- Softens side impacts of a 73 g indoor quadcopter and spares the walls that it meets. One is needed for each side, 40,000 a year.
- It lies on the outside of two round ducts, radius 22, with centres 46 mm apart.
- Between the ducts the wall turns inward in a hollow of radius 6.2, joined to each duct by a 3.2 mm straight.
- The wall is free from 18.4 to 24.6 mm above the floor. A hard lip above it stands out to radius 23.9 and must not touch first.
- At both ends the lip stops 44 degrees inboard of the fore-and-aft line through the duct's centre.
- Worst case: a 0.5 m fall on one side, 0.36 J.
- Pilots replace it at home.

The part has to follow two curves and a hollow, and a moulded shape would need its own tool. A straight strip of adhesive EVA foam bends round all of them, so I die-cut it flat, about 160 mm long, and lay it on by hand.

It is 3 mm thick, which brings its face to radius 25, 1.1 beyond the hard lip. In the hollow, 3 mm still leaves an inner radius of 3.2, so the strip doesn't fold on itself.

The height is 6 mm, which fills the 6.2 mm of free wall under the lip. The ends stop 43 degrees inboard, just short of the lip's own ends, so the lip overhangs the glued side of the strip's top edge all along. Against a flat wall the lip lands once the foam is squeezed by 1.1 mm, well before it bottoms. Over both ducts that squeezes away about 130 mm³ of foam, which at some 0.2 MPa takes 0.03 J. So the strip can't cushion the worst fall alone: the lip and the ducts must take the other 0.33 J. How much of the 0.36 J the foam really takes before the lip lands, and whether the ducts stand the rest, is to be tested.

CAD program (build123d, mm):

```python
"""Bumper. The right strip, as it lies round its two ducts."""

import math
from build123d import *

DIAGONAL, MOTOR_X = 79, 23
MOTOR_Y = math.sqrt((DIAGONAL / 2) ** 2 - MOTOR_X**2)
DUCT_R = 22
LIP_Z = 24.6
WAIST_R = 6.2
WAIST_RUN = 3.2
WAIST_AT = math.degrees(math.acos(-MOTOR_X / math.hypot(DUCT_R + WAIST_R, WAIST_RUN)) - math.atan2(WAIST_RUN, DUCT_R + WAIST_R))
FOAM_T, FOAM_H, FOAM_FROM = 3, 6, -43


def polar(radius, degrees, centre=(0, 0)):
    return centre[0] + radius * math.cos(math.radians(degrees)), centre[1] + radius * math.sin(math.radians(degrees))


def profile(corners, plane=Plane.XY):
    """A closed sketch. A corner with four numbers is reached by an arc through its last two."""
    with BuildSketch(plane) as sketch:
        with BuildLine():
            for start, end in zip(corners, [*corners[1:], corners[0]]):
                if len(end) == 4:
                    ThreePointArc(start[:2], end[2:], end[:2])
                else:
                    Line(start[:2], end)
        make_face()
    return sketch.sketch


def radial(degrees=0, centre=(0, 0)):
    """The upright plane that points away from a vertical axis."""
    return Plane(origin=(*centre, 0), x_dir=(*polar(1, degrees), 0), z_dir=(*polar(1, degrees - 90), 0))


def turned(corners, start=0, end=360, centre=(0, 0)):
    """A body of revolution about a vertical axis, from (r, z) corners."""
    with BuildPart() as body:
        revolve(profile(corners, radial(start, centre)), Axis((*centre, 0), (0, 0, 1)), end - start)
    return body.part


def rect(x0, x1, y0, y1):
    return [(x0, y0), (x1, y0), (x1, y1), (x0, y1)]


MOTOR = (MOTOR_X, MOTOR_Y)
WAIST_START = polar(WAIST_RUN, WAIST_AT + 90, MOTOR)
WAIST = polar(DUCT_R + WAIST_R, WAIST_AT, WAIST_START)


def round_waist(section):
    """A section of the duct's outside, carried from the duct round the hollow waist to the middle."""
    with BuildPart() as body:
        extrude(profile(section, radial(WAIST_AT, MOTOR)), amount=WAIST_RUN, dir=(*polar(1, WAIST_AT + 90), 0))
        add(turned([(DUCT_R + WAIST_R - r, z) for r, z in section], 270, WAIST_AT + 180, WAIST))
    return body.part


section = rect(DUCT_R, DUCT_R + FOAM_T, LIP_Z - FOAM_H, LIP_Z)
with BuildPart() as strip:
    add(turned(section, FOAM_FROM, WAIST_AT, MOTOR))
    add(round_waist(section))
    mirror(about=Plane.YZ)

result = strip.part
```
